- Holds the home switch of a gantry's front-to-rear axis, and is that axis's rear stop.
- Mounted on the outer face of a slotted profile: 6.2 mm slot, M5 nuts, slot centre 10 below the profile's top. Datum: slot centre and the switch board's middle.
- Switch board: upright, its middle 43 above the slot, two holes 20 apart one above the other. Soldered pins stand 1.3 out of its back. It is fixed with 2.9 mm tapping screws through 3.4 mm holes, whose play serves to set the switching point.
- The switch opens when the moving beam's holder is 11.5 ahead of the board's middle. The beam must be stopped 0.3 later.
- The beam's holder strikes anywhere from 25 to 59 above the slot, close to the profile's face, with up to 62 N.
- 50 a year; no moulds.

If the stop and the switch sit on one piece, the 0.3 mm between them does not depend on how the piece is mounted. The post's front edge therefore lies 11.2 ahead of the board's middle and takes the blow itself. The 0.3 mm still depends on where the board is fixed, as its holes let it shift 0.25 either way. So the board is set at assembly: with a 0.3 mm shim between the post's front edge and the beam's holder, it is slid forward until the switch opens, and tightened there.

The post is 22.4 wide and 5 thick, with the beam's push along its width. Taking 62 N near the top, 45 mm above the foot, the stress is 62 x 45 / 418 = 7 MPa, which PETG bears. A rib, 16 wide and 4 high, stiffens the post against bending outward and ends below the board. The foot spreads to two M5 screws 30 apart, which resist the tipping.

Two bosses stand 2.8 high, so the pins on the board's back stay clear of the post. Their 2.3 mm holes take the tapping screws.

It is printed solid, lying on the face that meets the profile. The layers then run along the post, and the blow does not pull them apart.

The part in CadQuery (millimetres):

```python
"""Y switch holder. A post on the left profile's outer face, which is its z = 0; x points to the front and y up, from the board's middle. Its front edge stops the beam."""

import cadquery as cq

CELL = 20
SIDE_TOP = 3 * CELL
SIDE_SLOT_ZS = (SIDE_TOP - CELL / 2, SIDE_TOP - 3 * CELL / 2)
CLEAR = {3: 3.4, 4: 4.5, 5: 5.5}
TAPPING_PILOT = 2.3
BOARD_HOLES = 20
BOSS_D = 6
SWITCH_AT = 5.1
SWITCH_OPERATE, SWITCH_OVERTRAVEL = 6.4, 0.3  # the lever's height over the switch's holes as it switches; the striking face halts this far past it
SWITCH_STOP = SWITCH_AT + SWITCH_OPERATE - SWITCH_OVERTRAVEL
POST_Z = 93
POST_T = 5
POST_TOP = 14
POST_ROUND = 6
POST_BOSS_H = 2.8
POST_FOOT_H, POST_SCREW_YS = 12, (-14, 16)
POST_RIB_W, POST_RIB_H, POST_RIB_TOP = 16, 4, -15  # stiffens the post below the board

slot = SIDE_SLOT_ZS[0] - POST_Z
foot = (
    cq.Workplane("XY")
    .center(-sum(POST_SCREW_YS) / 2, slot)
    .slot2D(POST_SCREW_YS[1] - POST_SCREW_YS[0] + POST_FOOT_H, POST_FOOT_H)
    .extrude(POST_T)
)
rib = (
    cq.Workplane("XY", origin=(0, slot - POST_FOOT_H / 2, POST_T))
    .box(POST_RIB_W, POST_RIB_TOP - slot + POST_FOOT_H / 2, POST_RIB_H, centered=(True, False, False))
    .faces(">Z")
    .edges()
    .chamfer(POST_RIB_H / 2)
)
bosses = (
    cq.Workplane("XY", origin=(0, 0, POST_T))
    .rarray(1, BOARD_HOLES, 1, 2)
    .circle(BOSS_D / 2)
    .extrude(POST_BOSS_H)
)
post = (
    cq.Workplane("XY")
    .center(0, (slot + POST_TOP) / 2)
    .rect(2 * SWITCH_STOP, POST_TOP - slot)
    .extrude(POST_T)
    .edges("|Z and >Y")
    .fillet(POST_ROUND)
    .union(foot)
    .union(rib)
    .union(bosses)
)
pilots = (
    cq.Workplane("XY")
    .rarray(1, BOARD_HOLES, 1, 2)
    .circle(TAPPING_PILOT / 2)
    .extrude(POST_T + POST_BOSS_H)
)
screws = (
    cq.Workplane("XY")
    .pushPoints([(-y, slot) for y in POST_SCREW_YS])
    .circle(CLEAR[5] / 2)
    .extrude(POST_T)
)

result = post.cut(pilots).cut(screws)
```
